Two links of a robot arm meet rim to rim, and a clamp has to pull them together. It must go on from the side, since the links are already wired through. You design one half; two of the same make the clamp.

From the joint plane, each rim is 146 mm across and 3.3 mm thick at its edge. Its back slopes at 30° down to a 138 mm neck, reached at 5.6 mm. The links' full faces start 8.5 mm either side of the plane. A rubber cover goes over the clamp, and the links are 180 mm across, so stay within 178 mm. Teeth between 126 and 146 mm across, their flanks at 30° to the joint plane, carry up to 738 N m of torque from the drive and push the rims apart; the clamp must also keep them shut against a moment of 900 N m. Service staff open it with a hex key from outside. Three clamps per arm make 3,000 halves a year.

Keeping the rims shut under 900 N m takes an axial force of about 2 x 900 / 0.068 = 26 kN. A wedge gives that from few screws. With two M6 of class 12.9 at 10.5 kN each, and friction of 0.15 on the 30° faces of rims and teeth, the clamp pulls with 3.14 x 10.5 / tan 38.5° = 41 kN. That leaves 15 kN against the push of the teeth, good for 15 x 68 x tan 38.5° = 810 N m of torque at the same time, above the drive's 738 N m. A stop on two brakes at once can ask for more, and is to be tested.

The ring is turned with its V-groove, then split and drilled. It is 16 mm wide and 176 mm across, so it fits between the links and under the cover. Groove floor and lips stand 0.5 mm clear of rim and neck, so only the sloping faces touch. Each half is cut back 1.5 mm at its ends; the 3 mm gap lets the screws keep pulling.

One end has a clearance hole with 9.5 mm of metal under the head, and the other a thread 14 mm deep. Turned round, the same part is its own mate. I choose 7075-T6 because the threads and narrow lips carry the whole preload.

The part in FreeCAD (millimetres):

```python
"""Large collar half."""

import math
import FreeCAD as App
import Part
from FreeCAD import Vector

r = 90  # housing
gap = 8.5  # half the width of a seal band
collar_r = 88  # split collar
rim_r = 73  # coupling rim
neck_r = 69
rim_t = 3.3
collar_screw = (6, 25)
collar_screw_r = 80
collar_lug = 11
FLANK = 30
COLLAR_SPLIT = 3
CAP_HEAD = 10  # ISO 4762
CLEAR = 6.6
PITCH = 1

slope = math.tan(math.radians(FLANK))
root_t = rim_t + (rim_r - neck_r) * slope
collar_thread = collar_screw[1] - collar_lug


def drill(shape, x, d, depth):
    """Hole down from the split plane."""
    return shape.cut(Part.makeCylinder(d / 2, depth, Vector(x, COLLAR_SPLIT / 2, 0), Vector(0, 1, 0)))


def tap(shape, x, d, depth):
    """Blind thread, drilled two pitches deeper."""
    shape = drill(shape, x, d, depth)
    return drill(shape, x, d - PITCH, depth + 2 * PITCH)


def collar_pocket():
    y, w = collar_lug, (CAP_HEAD + 0.5) / 2
    x1, x2 = collar_screw_r, collar_screw_r + 10
    a, b, c, d = Vector(x1, y, -w), Vector(x2, y, -w), Vector(x2, y, w), Vector(x1, y, w)
    edges = [
        Part.LineSegment(a, b).toShape(),
        Part.Arc(b, Vector(x2 + w, y, 0), c).toShape(),
        Part.LineSegment(c, d).toShape(),
        Part.Arc(d, Vector(x1 - w, y, 0), a).toShape(),
    ]
    return Part.Face(Part.Wire(edges)).extrude(Vector(0, r, 0))


def make_collar_half():
    half, lip, floor = gap - 0.5, neck_r + 0.5, rim_r + 0.5
    mouth, bottom = root_t - 0.5 * slope, rim_t - 0.5 * slope
    d = collar_screw[0]
    points = [
        (lip, -half),
        (collar_r - 0.5, -half),
        (collar_r, -half + 0.5),
        (collar_r, half - 0.5),
        (collar_r - 0.5, half),
        (lip, half),
        (lip, mouth),
        (floor, bottom),
        (floor, -bottom),
        (lip, -mouth),
        (lip, -half),
    ]
    section = Part.Face(Part.makePolygon([Vector(x, 0, z) for x, z in points]))
    collar = section.revolve(Vector(0, 0, 0), Vector(0, 0, 1), 180)
    collar = collar.cut(Part.makeBox(2 * r, r + COLLAR_SPLIT / 2, 2 * r, Vector(-r, -r, -r)))
    collar = tap(collar, -collar_screw_r, d, collar_thread)
    collar = drill(collar, collar_screw_r, CLEAR, collar_lug)
    return collar.cut(collar_pocket())


result = make_collar_half()
Part.show(result)
```
